Inside a 250 V relay socket, two layers of brass strips cross over each other. An insulating support is needed between them, 500,000 a year. Millimetres: x from the midplane, y from the lower end, z from the back.
- Upper strips lie on it: x ±3.8 to 8.3, y 44 to 52, underside z 13. Left and right must stay apart. Their legs rise at y 51.2 to 52.2 and need backing from the side of greater y.
- Two open wire clamps, 5.2 × 4.4, rest on it at x ±9.5, y 54.6, z 45.3.
- Lower strips pass beneath, front faces at z 11, same x. They turn upwards at y 40.9 and 59.9, with 0.8 inside radii.
- Posts under the lower strips stand at y 46.2 and 50.4.
- The housing leaves 12.3 each side of the midplane.
- A screwdriver may push one upper strip backwards with 40 N.
- Plastic rated V-0.

The support needs a tall part behind the legs and a flat part between the layers, so its section is a tower on a sole. It is moulded in unfilled PA6 V0 by two halves that meet at the middle.

The tower is 4.6 mm thick and ends at z 45.3, where the clamps land. Solid, it would sink and cool slowly, so four bays are cored from each side down to a 1.2 mm web, with walls of 0.7 to 1.2 mm.

The sole is 1 mm thick. Ribs at y 46.2 and 50.4 carry the upper strips directly above the posts, so a driver's push goes straight through in compression. The same two ribs rise between the strips and hold them apart with 0.1 mm of play.

At 24.2 mm wide, the sole stands 3.8 mm past each strip, which lengthens the path round its edge. Its lower corner by the lower strips' legs is rounded by 0.8 mm to clear their bends. The tower's top corners have the same radius, which eases loading.

The part in FreeCAD (millimetres):

```python
"""NC carrier."""

from math import radians, sqrt, tan

import FreeCAD as App
import Part
from FreeCAD import Vector

DRAFT = 0.5
SLOPE = tan(radians(DRAFT))
PLAY = 0.1
SLIDE_PLAY = 0.2
LENGTH = 77.7
TIER_PITCH = 8.7
TIER_RISE = 18.5
HEIGHT = 61
WALL = 1
SCREW_INSET = 5.7
NC, NO, COMMON = TIERS = [(LENGTH - SCREW_INSET - (2 - i) * TIER_PITCH, HEIGHT - i * TIER_RISE) for i in range(3)]
HEAD_SINK = 2
CELL_BACK = 3.4
CELL_FRONT = 2.3
NC_ROW = 44.5
NO_ROW = NC_ROW - 4.1
COMMON_ROW = NO_ROW - 6.3
COIL_ROW = COMMON_ROW - 6.35
ROWS = (NC_ROW, NO_ROW, COMMON_ROW, COIL_ROW)
HEAD_H = 2
SHANK_L = 7
HEAD_DEPTH = HEAD_SINK + HEAD_H
STRIP_T, STRIP_R, CORNER_R = 1, 0.8, 0.4
RUN_X = (3.8, 8.3)
RUN_ZS = (14, 11, 7.5, 12)  # their front faces
TONGUE_DEPTH = HEAD_DEPTH + SHANK_L
CAGE_T = 0.8
STROKE = 2.8
OPENING = STROKE + PLAY  # the empty cage closes on its corner radii
CAGE_DEPTH = TONGUE_DEPTH + STRIP_T + OPENING + CAGE_T
CARRIER_HALF, CARRIER_WALL, CARRIER_WEB, CARRIER_R, CARRIER_EDGE_R = 12.1, 0.8, 1.2, 0.8, 0.3
SUPPORT_YS = [37.8 + 4.2 * i for i in range(8)]  # the ribs stand in line with the posts under the lower strips


def about(middle, size):
    return middle - size / 2, middle + size / 2


def span(ys, zs, radius):
    """The corners (y, z, radius) of a rectangle between two pairs of coordinates."""
    return [(ys[0], zs[0], radius), (ys[1], zs[0], radius), (ys[1], zs[1], radius), (ys[0], zs[1], radius)]


def outline(corners, x, inset=0):
    """A wire across x with rounded right-angled corners, counterclockwise seen from +x, moved inwards by the inset."""
    points = [Vector(x, y, z) for y, z, _ in corners]
    arcs = []
    for i, (_, _, radius) in enumerate(corners):
        before = (points[i] - points[i - 1]).normalize()
        after = (points[(i + 1) % len(points)] - points[i]).normalize()
        inwards = Vector(1, 0, 0).cross(before + after)
        corner = points[i] + inwards * inset
        # Outer corners get tighter and inner ones wider
        r = radius - inset * before.cross(after).x
        start, end = corner - before * r, corner + after * r
        centre = start + after * r
        arcs.append((start, centre + (corner - centre) / sqrt(2), end))
    edges = []
    for i, (start, middle, end) in enumerate(arcs):
        edges.append(Part.Arc(start, middle, end).toShape())
        edges.append(Part.LineSegment(end, arcs[(i + 1) % len(arcs)][0]).toShape())
    return Part.Wire(edges)


def drafted(corners, x, way):
    """Extrudes an outline from x along the x axis, narrowing by the draft."""
    return Part.makeLoft([outline(corners, x), outline(corners, x + way, abs(way) * SLOPE)], True, True)


level = 0
toe = NO_ROW + STRIP_T / 2 + STRIP_R - SLIDE_PLAY
heel = NO[0] - CELL_BACK - PLAY
bays = 4

y, face = TIERS[level]
lift = RUN_X[0] * SLOPE
sole, instep, top = RUN_ZS[level + 1] - lift, RUN_ZS[level] - STRIP_T + lift, face - CAGE_DEPTH + lift
ribs = [rib for rib in SUPPORT_YS if ROWS[level] < rib < y - CELL_BACK]
pitch = (top - sole - WALL) / bays

section = [
    (toe, sole, CARRIER_EDGE_R),
    (heel, sole, CARRIER_R),
    (heel, instep, CARRIER_EDGE_R),
    (heel - WALL, instep, CARRIER_EDGE_R),
    (heel - WALL, sole + WALL, CARRIER_EDGE_R),
    (y + CELL_FRONT, sole + WALL, CARRIER_EDGE_R),
    (y + CELL_FRONT, top, CARRIER_R),
    (y - CELL_FRONT, top, CARRIER_R),
    (y - CELL_FRONT, sole + WALL, CARRIER_EDGE_R),
]
for rib in reversed(ribs):
    front, back = about(rib, WALL)
    section += [
        (back, sole + WALL, CARRIER_EDGE_R),
        (back, instep, CARRIER_EDGE_R),
        (front, instep, CARRIER_EDGE_R),
        (front, sole + WALL, CARRIER_EDGE_R),
    ]
section.append((toe, sole + WALL, CARRIER_EDGE_R))
half = drafted(section, 0, CARRIER_HALF)

# The end ribs rise between the two runs and keep them apart
spines = [
    drafted(span(about(rib, WALL), (sole + WALL / 2, instep + STRIP_T - PLAY), CARRIER_EDGE_R), 0, RUN_X[0] - PLAY)
    for rib in (ribs[0], ribs[-1])
]
half = half.fuse(spines).removeSplitter()

cores = []
for i in range(bays):
    middle = (sole + top) / 2 + (i - (bays - 1) / 2) * pitch
    core = span(about(y, 2 * (CELL_FRONT - CARRIER_WALL)), about(middle, pitch - WALL), CORNER_R)
    cores.append(drafted(core, CARRIER_HALF, CARRIER_WEB / 2 - CARRIER_HALF))
half = half.cut(cores)

result = half.fuse(half.mirror(Vector(0, 0, 0), Vector(1, 0, 0))).removeSplitter()
Part.show(result)
```
